- Closes the top of a scanner slot in a robot's nose, and hangs the thin ABS nose cover, under 1 kg, from the frame.
- Datum: the scanner's axis, the roof's underside.
- Nose cover: a flange 16 mm wide lies beneath. It follows a V-shaped wall, 78 mm flat at its point, 33 mm behind the axis, running back at 40° each side. Frame plates rise inside the V.
- Four threaded bosses (M4, 10 mm across flats) stand on top, at 116 mm each side on the axis line, and 240 mm each side 142 mm behind.
- The nose shifts 1.5 mm each way for alignment.
- The scanner's body, 60 mm square, passes through. It hangs from a plate 44.8 mm above the roof's underside, and is tilted by up to 2° to level it.
- Outer shell: inner faces 276.7 mm each side and 64.7 mm ahead, bowed; not accurate.
- Frame: arms 6.8 mm above, posts 247 mm behind.
- Two flat aerials are stuck on top. 200 a year.

The roof has to bond to an ABS flange, so it is ABS too, cut from 4 mm flat sheet and painted with the nose. Plastic also doesn't screen the aerials.

With 6.8 mm under the frame's arms, 4 mm of sheet leaves 2.8 mm free. The outline follows the shell with a 3 mm gap. That covers the 1.5 mm of shift and some error in the shell's inner face.

The inner edge follows the flange's own edge, so the full 16 mm is glued, or 15.2 mm right behind the scanner, and the frame plates stay clear. The two rear ends stop 3 mm before the posts.

The scanner gets a 67 mm square opening with rounded corners. Its 3.5 mm of play each side lets the shifted nose clear a tilted scanner: 2° over 44.8 mm swings the body 1.6 mm, which with 1.5 mm of shift makes 3.1 mm. A 64 mm opening would clear only an upright one, and fall 1.1 mm short. The nose's top edge, 32.7 mm behind the axis, leaves the body just 2.7 mm. The nose's designer is therefore asked to trim it back 0.8 mm across the opening, 3 mm deep, to lie flush with the roof.

Four holes for the bosses are countersunk from below, which keeps screw heads out of the slot.

The part in FreeCAD (millimetres):

```python
"""Slot roof. z = 0 is its underside; the nose points to -y, and the scanner's axis stands at x = 0, y = -332."""

import math
import FreeCAD as App
import Part
from FreeCAD import Vector

WIDTH, LENGTH = 560, 800
BOW_R, CORNER_R = 1200, 70                       # the nose is bowed, the tail is straight
SKIRT_Z = 56
SLOT_Z = 156
DRAFT, SHELL_FOOT = 1, 2                         # the formed walls lean in from a foot 2 proud
SHELL_T = 3.6
ROOF_T = 4
NOSE_RIM = 16
SEAM, COVER_GAP = 0.3, 0.8                       # off each side of the V; under the shell's routed edge
ROOF_GAP = 3                                     # to the shell's inner face, which no tool forms
ROOF_Z = SLOT_Z - COVER_GAP
VEE_Y, VEE_FLAT, VEE_ANGLE, VEE_R = -299, 39, 40, 90             # back wall of the lidar slot
LIDAR_Y = -332
LIDAR_BODY = 60
LIDAR_PLAY = 3.5                                 # each side: the nose shifts 1.5, and levelling swings the body 1.6
T = 4
SIDE_X = 252
RIB_X = 100
SIDE_THROAT_Y = -85
HANGER_LUG_HOLE = 12
HANGER_Y = -190
HALF = WIDTH / 2
SIDES = (1, -1)


def slant(angle):
    return math.tan(math.radians(angle))


def proud(z):
    """How far the white walls stand outside the nominal plan at that height."""
    return SHELL_FOOT - (z - SKIRT_Z) * slant(DRAFT)


def plan(out, back):
    """The body's outline from above, grown by out, from the nose to back."""
    side, bow_r, corner_r = HALF + out, BOW_R + out, CORNER_R + out
    bow_y = BOW_R - LENGTH / 2
    corner_x = side - corner_r
    corner_y = bow_y - math.sqrt((bow_r - corner_r) ** 2 - corner_x ** 2)
    toward = Vector(corner_x, corner_y - bow_y, 0).normalize()
    halfway = (toward + Vector(1, 0, 0)).normalize()
    end = Vector(0, bow_y, 0) + toward * bow_r                   # where the bow runs into the corner
    mid = Vector(corner_x, corner_y, 0) + halfway * corner_r
    edges = [
        Part.LineSegment(Vector(-side, back, 0), Vector(-side, corner_y, 0)).toShape(),
        Part.Arc(Vector(-side, corner_y, 0), Vector(-mid.x, mid.y, 0), Vector(-end.x, end.y, 0)).toShape(),
        Part.Arc(Vector(-end.x, end.y, 0), Vector(0, bow_y - bow_r, 0), end).toShape(),
        Part.Arc(end, mid, Vector(side, corner_y, 0)).toShape(),
        Part.LineSegment(Vector(side, corner_y, 0), Vector(side, back, 0)).toShape(),
        Part.LineSegment(Vector(side, back, 0), Vector(-side, back, 0)).toShape(),
    ]
    return Part.Face(Part.Wire(edges))


def vee(inset, z, back):
    """The column behind the lidar slot, as wide as at z: a blunt V that rounds into the sides."""
    out = proud(z) - inset
    side, front = HALF + out - SEAM, VEE_Y - out
    flat = VEE_FLAT + out * slant(VEE_ANGLE / 2)
    knee = front + (side - flat) * slant(VEE_ANGLE)
    points = [(flat, front), (side, knee), (side, back), (-side, back), (-side, knee), (-flat, front), (flat, front)]
    outline = Part.makePolygon([Vector(x, y, -1) for x, y in points])
    column = Part.Face(outline).extrude(Vector(0, 0, ROOF_T + 2))
    knees = [e for e in column.Edges if abs(e.CenterOfMass.y - knee) < 0.01]
    return column.makeFillet(VEE_R + out, knees)


HANGERS = [(s * x, y) for s in SIDES for x, y in ((RIB_X + T + HANGER_LUG_HOLE, LIDAR_Y), (SIDE_X - HANGER_LUG_HOLE, HANGER_Y))]

roof = plan(proud(ROOF_Z) - SHELL_T - ROOF_GAP, SIDE_THROAT_Y - 3).extrude(Vector(0, 0, ROOF_T))
roof = roof.cut(vee(NOSE_RIM, ROOF_Z + 1, 0))

opening = LIDAR_BODY + 2 * LIDAR_PLAY
lidar = Part.makeBox(opening, opening, ROOF_T + 2, Vector(-opening / 2, LIDAR_Y - opening / 2, -1))
uprights = [e for e in lidar.Edges if e.BoundBox.ZLength > ROOF_T]
roof = roof.cut(lidar.makeFillet(8, uprights))

for x, y in HANGERS:                             # for the bosses' screws
    roof = roof.cut(Part.makeCylinder(2.25, ROOF_T + 2, Vector(x, y, -1)))
    roof = roof.cut(Part.makeCone(4.5, 2.25, 2.25, Vector(x, y, 0)))

result = roof.removeSplitter()
Part.show(result)
```
